A diesel tank stands on a base plate in the nose of a tracked forestry machine. This part forms its top and its left and right sides; the front and back walls and the baffles will be cut to suit it. Lengths run back from the base's front edge, widths from its centre line.

1. The tank holds at least 40 litres.
2. The base is 279 long and 640 wide. A deck lies 305 above its first 96, and a pump starts at 295.
3. A filler neck, 60 outside and 54 inside, is welded on top at 170, on the centre line.
4. Two 12 mm tubes pass through the top at 125, on the centre line and 30 to the right.
5. A level sender with a 16 mm stem and M22 thread goes in at 135, 55 to the left, through a boss on top.
6. It must stay tight under slosh on 30 degree slopes.
7. Forty are needed a year.

One sheet bent twice gives the top and both sides with no seam along the upper corners, where slosh works hardest. It is 3 mm S235, which welds tight easily. All holes are cut by laser in the flat.

The deck sets the height: 303 mm leaves 2 mm under it. The shell is 584 mm wide and 271 mm long, so it stands inside the base's edges and leaves room for a weld all round. Inside the sheet, 578 x 300 x 271 mm is 47 litres. End walls set a few millimetres in still leave about 45. The bends have a 6 mm inside radius.

The neck's hole is 50 mm, smaller than its 54 mm bore, so the tube stands on a full ring of sheet. The two tubes get 12.3 mm holes, close enough to weld round. The sender's hole is 24 mm, which clears its thread.

CAD program (CadQuery, mm):

```python
"""Fuel tank shell.

x runs to the rear, and the base's front edge lies at x = 110. y runs to the right from the centre line, z up from the base's top.
"""

import cadquery as cq

FIT_UP = 0.3  # play of a tube or boss in the cut hole that it is welded into
TANK_T = 3
NECK_D = 60
FUEL_TANK = (114, 385, 292, 303)
FUEL_NECK = (280, 0)
FUEL_SENDER = (245, -55)
DIP_TUBE_D = 12


def arch(x0, x1, half, top, r):
    """A block with its two upper long edges rounded."""
    return (
        cq.Workplane("XY", origin=(x0, 0, 0))
        .box(x1 - x0, 2 * half, top, centered=(False, True, False))
        .edges("|X and >Z")
        .fillet(r)
    )


def tank_shell(tank, holes):
    x0, x1, half, high = tank
    part = arch(x0, x1, half, high, 9).cut(arch(x0, x1, half - TANK_T, high - TANK_T, 9 - TANK_T))
    top = cq.Workplane("XY", origin=(0, 0, high))
    for d, spots in holes.items():
        part = part.copyWorkplane(top).pushPoints(spots).hole(d, 10)
    return part


FUEL_PORTS = [(235, 0), (235, 30)]  # the pick-up, in the middle of the floor, and the return, which keeps the well between the baffles full


def make_fuel_tank_shell():  # 45 litres
    return tank_shell(FUEL_TANK, {NECK_D - 10: [FUEL_NECK], DIP_TUBE_D + FIT_UP: FUEL_PORTS, 24: [FUEL_SENDER]})


result = make_fuel_tank_shell()
```
